Stripped cobs must leave our corn sheller at the left, apart from the grain, which falls straight down. Design the stationary part behind the disc that sees to this; 4,000 a year.

Millimetres from the shaft axis, x right, z up; depth back from the frame's mounting face. M6 bolts pass through that face at x, z −39, 108; −96, 63; −74, −87. The disc's tooth tips lie 5.5 in front of it, out to radius 82, and rise on the left. The way out is open between z −66 and 40. A moving plate fills x > −22 above the axis and reaches x −53 between z −25 and −82.

Cobs, 20 to 30 across and up to 200 long, come down right of the axis, their tails held against the teeth, and tip to the left. A stalled cob bears down with 80 N where it tips. Damp, dusty, in contact with food.

The cob needs something to tip over, a slope to ride up and a cover that keeps it near the teeth. One sand casting in grey iron does all three, with a food-grade powder coat.

The ramp rises at 30° from a nose at x −12, z −97, below the disc and the moving plate. It is 92 mm long and 5.5 mm thick, and narrows from 38 mm to 19 mm at the nose. The last 23 mm stand free of the web beneath: 80 N there gives 80 × 23 × cos 30° = 1.6 N m, about 11 MPa on a section of 28 by 5.5 mm.

Both faces of the ramp rise 1° toward the back. Under the cover the sand can only draw to the front, and an upper face that fell 1° toward the back would lock it in by 0.6 mm over the 35 mm of depth. The sand beneath the ramp draws to the back.

The cover has 4 mm walls and bridges the way out 40 mm off the teeth, so a 30 mm cob passes without being pressed. An unshelled ear over 40 mm would jam. Five slots, 24 by 7 mm, let stray kernels out. Flat lugs 6 mm thick take the bolts in 6.6 mm holes.

CAD program (OpenSCAD, mm):

```openscad
// Cob guide. The origin is on the shaft axis, x right, y back, z up; the frame's mounting face, the joint face below, is at y = 107.

$fn = 96;
eps = 0.01;

AXIS_Z = 130;  // shaft above the bench
WALL = 4;
DRAFT = 2;
EARS = [[-39, 108], [-96, 63], [-74, -87]];
EAR_R = 10;
EAR_Y = [96, 107];
EAR_HOLE = 6.6;
GUIDE_R = 102;
GUIDE_TOP = 146;
GUIDE_LUG = 6;
GUIDE_TAPER = 18;
GUIDE_EDGE = 12;
RAMP_TIP = [-12, -97];  // the cob tips over the end of the ramp, and the rising teeth carry it up and out
RAMP_ANGLE = 30;
RAMP_L = 92;
RAMP_T = 5.5;
RAMP_TOP = RAMP_TIP + RAMP_L * [-cos(RAMP_ANGLE), sin(RAMP_ANGLE)];
RAMP_LEAN = 1;  // both faces rise toward the back: the sand above draws to the front, the sand below to the back
RAMP_WEB = [RAMP_TOP, [-84, -90], [-72, -97], RAMP_TIP + (RAMP_TOP - RAMP_TIP) * 0.25];
GUIDE_OUTLINE = [[-28, 120], [-120, 120], [-120, -100], [-57, -100], [-57, -18], [-30, 8], [-24, 60]];
GUIDE_OUTLET = [[EAR_Y[1] - 1, -90], [GUIDE_TOP - 5, -90], [GUIDE_TOP - 5, 18], [EAR_Y[1] - 1, 40]];  // y, z
GUIDE_SLOTS = 5;
GUIDE_FIRST = [-62, 2];
GUIDE_PITCH = [4, 13];
GUIDE_SLOT = [24, 7];

function direction(angle) = [cos(angle), sin(angle)];

// An upright plane, drawn in x and z, whose normal points to the back.
module at_y(y) {
    translate([0, y, 0]) rotate([90, 0, 0]) mirror([0, 0, 1]) children();
}

// A counterclockwise polygon with all its corners rounded, then drawn in by inset.
function rounded(corners, radius, inset = 0) = [
    for (k = [0 : len(corners) - 1])
        let (
            corner = corners[k],
            before = corner - corners[(k + len(corners) - 1) % len(corners)],
            after = corners[(k + 1) % len(corners)] - corner,
            normal = atan2(before.y, before.x) - 90,
            turn = atan2(cross(before, after), before * after),
            r = sign(turn) * radius,  // negative in an inner corner
            centre = corner - r / cos(turn / 2) * direction(normal + turn / 2),
            steps = ceil(abs(turn) / 360 * $fn)
        )
        for (s = [0 : steps]) centre + (r - inset) * direction(normal + turn * s / steps)
];

// A rounded polygon, extruded with draft.
module rounded_prism(corners, radius, height) {
    bottom = rounded(corners, radius);
    top = rounded(corners, radius, height * tan(DRAFT));
    n = len(bottom);
    polyhedron(
        points = concat(
            [for (p = bottom) [p.x, p.y, 0]],
            [for (p = top) [p.x, p.y, height]]
        ),
        faces = concat(
            [[for (k = [0 : n - 1]) k]],
            [[for (k = [n - 1 : -1 : 0]) n + k]],
            [for (k = [0 : n - 1]) [k, n + k, n + (k + 1) % n]],
            [for (k = [0 : n - 1]) [k, n + (k + 1) % n, (k + 1) % n]]
        ),
        convexity = 4
    );
}

// A slot with its end arcs centred on two points.
module slot(start, end, width, height, taper = 0) {
    hull()
        for (p = [start, end])
            translate([p.x, p.y, 0])
                cylinder(h = height, d1 = width, d2 = width - 2 * height * tan(taper));
}

// A lug by which frame and cob guide are bolted together.
module ear_lug(ear) {
    at_y(EAR_Y[1])
        slot(ear - ear / norm(ear) * 2 * (EAR_R - 1), ear, 2 * EAR_R, GUIDE_LUG, DRAFT);
}

module guide_dish(inset = 0) {
    radius = GUIDE_R - inset / cos(GUIDE_TAPER);
    depth = GUIDE_TOP - EAR_Y[1] - inset;
    edge = GUIDE_EDGE - inset;
    edge_x = radius - (depth - edge) * tan(GUIDE_TAPER) - edge / cos(GUIDE_TAPER);
    at_y(EAR_Y[1])
        hull()
            for (z = [-GUIDE_R, 0])
                translate([0, z, 0])
                    rotate_extrude($fn = 180)
                        hull() {
                            polygon([[0, -eps], [radius + eps * tan(GUIDE_TAPER), -eps], [0, depth]]);
                            translate([edge_x, depth - edge]) circle(r = edge, $fn = 96);
                        }
}

// The ledge under the cob, from below the disc up to the outlet.
//
// Drawn here at its full width; to narrow the nose, cut off what lies behind a line from x -12, y 126 to x -53, y 145.
module ramp() {
    depth = GUIDE_TOP - 1 - EAR_Y[1];
    rise = depth * sin(RAMP_LEAN) / cos(RAMP_ANGLE);
    at_y(EAR_Y[1])
        multmatrix([
            [1, 0, 0, 0],
            [0, 1, rise / depth, 0],
            [0, 0, 1, 0],
            [0, 0, 0, 1]
        ])
            slot(RAMP_TOP, RAMP_TIP, RAMP_T, depth);
}

module outline() {
    at_y(EAR_Y[1]) rounded_prism(GUIDE_OUTLINE, 20, GUIDE_TOP - EAR_Y[1] + eps);
}

module above_ramp() {
    at_y(0)
        linear_extrude(300)
            translate(RAMP_TIP) rotate(-RAMP_ANGLE) translate([-300, 0]) square([600, 300]);
}

module outlet() {
    translate([-AXIS_Z, 0, 0]) rotate([90, 0, 90]) linear_extrude(AXIS_Z) polygon(GUIDE_OUTLET);
}

module web() {
    at_y(EAR_Y[1]) rounded_prism(RAMP_WEB, 2, GUIDE_LUG);
}

module slots() {
    reach = [(GUIDE_SLOT[0] - GUIDE_SLOT[1]) / 2, 0];
    at_y(GUIDE_TOP + eps)
        mirror([0, 0, 1])
            for (k = [0 : GUIDE_SLOTS - 1]) {
                middle = GUIDE_FIRST + GUIDE_PITCH * k;
                slot(middle - reach, middle + reach, GUIDE_SLOT[1], 2 * WALL + eps, DRAFT);
            }
}

// A slotted cover over the rising teeth, which bridges the outlet and ends on the ramp.
module guide_casting() {
    difference() {
        union() {
            difference() {
                union() {
                    intersection() {
                        guide_dish();
                        outline();
                        above_ramp();
                    }
                    ear_lug(EARS[0]);
                    ear_lug(EARS[1]);
                }
                guide_dish(WALL);
                outlet();
            }
            web();
            ramp();
        }
        slots();
    }
}

module holes() {
    at_y(EAR_Y[1])
        for (ear = EARS)
            translate([ear.x, ear.y, 0]) cylinder(h = 2 * GUIDE_TOP, d = EAR_HOLE, center = true);
}

difference() {
    guide_casting();
    holes();
}
```
